This short side rail carries the rear of a wheeled robot's frame, from the wheel's axle plate back to the last cross member. All places are measured from its front end, along its centreline.

- Axle plate, on the outer face: M6 screws at 12 and 98 mm, and 5 mm dowels at 33 and 77 mm that stand 18 mm out of the plate.
- Cross member, 45 × 45 mm, on the inner face: centred at 130.5 mm and flush with the rail's rear end. Its one central M12 bolt has its head inside the rail and is tightened from outside with a 6 mm key.
- Electronics box, on top: M6 screws at 43 and 133 mm.
- A clip for the power cord, with an M6 screw, goes underneath the right rail only, its place to be settled on the robot.
- The wheel's brake puts up to 15.6 N m on the axle plate.
- Two a year, for dusty ground.

Three faces take M6 screws and a fourth takes a bolt head, so a profile with a slot on every side does most of the work. I use stock 45 × 45 mm profile in 6063, sawn to 153 mm, which brings it flush with the cross member.

Slots leave position along the rail free, and the axle plate must not creep. Two 5.05 mm holes, at 33 and 77 mm, go through the core behind the outer slot. The dowels pass the slot and enter the core wall, which is 2.4 mm thick there. If they take all of the brake's torque, each sees 15.6 / 0.044 = 355 N on 2.4 × 5 mm, or 30 MPa. The wall bears that, but the dowel doesn't: it meets the wall's middle 16.2 mm out from the plate, and 355 × 16.2 / 12.3 mm³ = 470 MPa is too much for an unhardened pin. So the M6 screws must carry the torque, and the dowels only stop creep. Tightened to 5 N m, each screw clamps with about 4 kN; at a friction of 0.15 that grips with 600 N, and the two, 86 mm apart, hold 52 N m.

The cross member's bolt head lies behind the core as seen from outside. An 8 mm hole through the core at 130.5 mm lets the 6 mm key reach it.

CAD program (CadQuery, mm):

```python
"""Rear rail. x runs back from its front end along the centreline, and z (UP) points to its outer face, where the axle plate lies."""

import math
import cadquery as cq

PROFILE, SLOT, LIP, PROFILE_R = 45, 10, 6, 2
CHAMBER, CORE, CORE_HOLE, PROFILE_WALL = 20, 15, 10.2, 1.4
FRAME_REAR, AXLE_GAP = 185, 32  # the rails part at the axle housing
REAR_CROSS_Y = FRAME_REAR - PROFILE / 2
REAR_RAIL = FRAME_REAR - AXLE_GAP
REAR_RAIL_BOLTS = (REAR_CROSS_Y - AXLE_GAP,)
BOLT_ACCESS_D = 8
RAIL_DOWEL_HOLE = 5.05
AXLE_PLATE_DOWELS = (65, 109)


def profile(length):
    half, under, side, wall, web = PROFILE / 2, PROFILE / 2 - LIP, CHAMBER / 2, PROFILE_WALL, PROFILE_WALL / math.sqrt(2)
    flank = [(SLOT / 2, half), (SLOT / 2, under), (side, under), (side, side + web), (0, web)]
    corner = [(side + wall, side + wall), (side + wall, under + wall), (SLOT / 2 + wall, under + wall), (SLOT / 2 + wall, half - wall), (half - wall, half - wall)]
    core_r = CORE / 2 / math.cos(math.pi / 8)
    octagon = [(core_r * math.cos(math.radians(a)), core_r * math.sin(math.radians(a))) for a in (22.5 + 45 * i for i in range(8))]

    slot = cq.Workplane("YZ").polyline([(-u, v) for u, v in flank] + flank[-2::-1]).close().extrude(length)
    hollow = cq.Workplane("YZ").polyline([(v, u) for u, v in corner] + corner[-2:0:-1]).close().extrude(length)
    core = cq.Workplane("YZ").polyline(octagon).close().extrude(length)

    body = cq.Workplane("YZ").rect(PROFILE, PROFILE).extrude(length).edges("|X").fillet(PROFILE_R)
    for angle in (0, 90, 180, 270):
        body = body.cut(slot.rotate((0, 0, 0), (1, 0, 0), angle))
        body = body.cut(hollow.rotate((0, 0, 0), (1, 0, 0), angle))
    return body.union(core).cut(cq.Workplane("YZ").circle(CORE_HOLE / 2).extrude(length))


REAR_RAIL_DOWELS = [y - AXLE_GAP for y in AXLE_PLATE_DOWELS]


def rail(length, bolts, side_dowels):
    """A side rail; a key reaches the cross members' bolts through its core, and dowels in the core locate the plates."""
    core_top = cq.Workplane("XY", origin=(0, 0, CORE / 2))
    return (
        profile(length)
        .copyWorkplane(core_top)
        .pushPoints([(x, 0) for x in bolts])
        .hole(BOLT_ACCESS_D, CORE)
        .copyWorkplane(core_top)
        .pushPoints([(x, 0) for x in side_dowels])
        .hole(RAIL_DOWEL_HOLE, CORE)
    )


result = rail(REAR_RAIL, REAR_RAIL_BOLTS, REAR_RAIL_DOWELS)
```
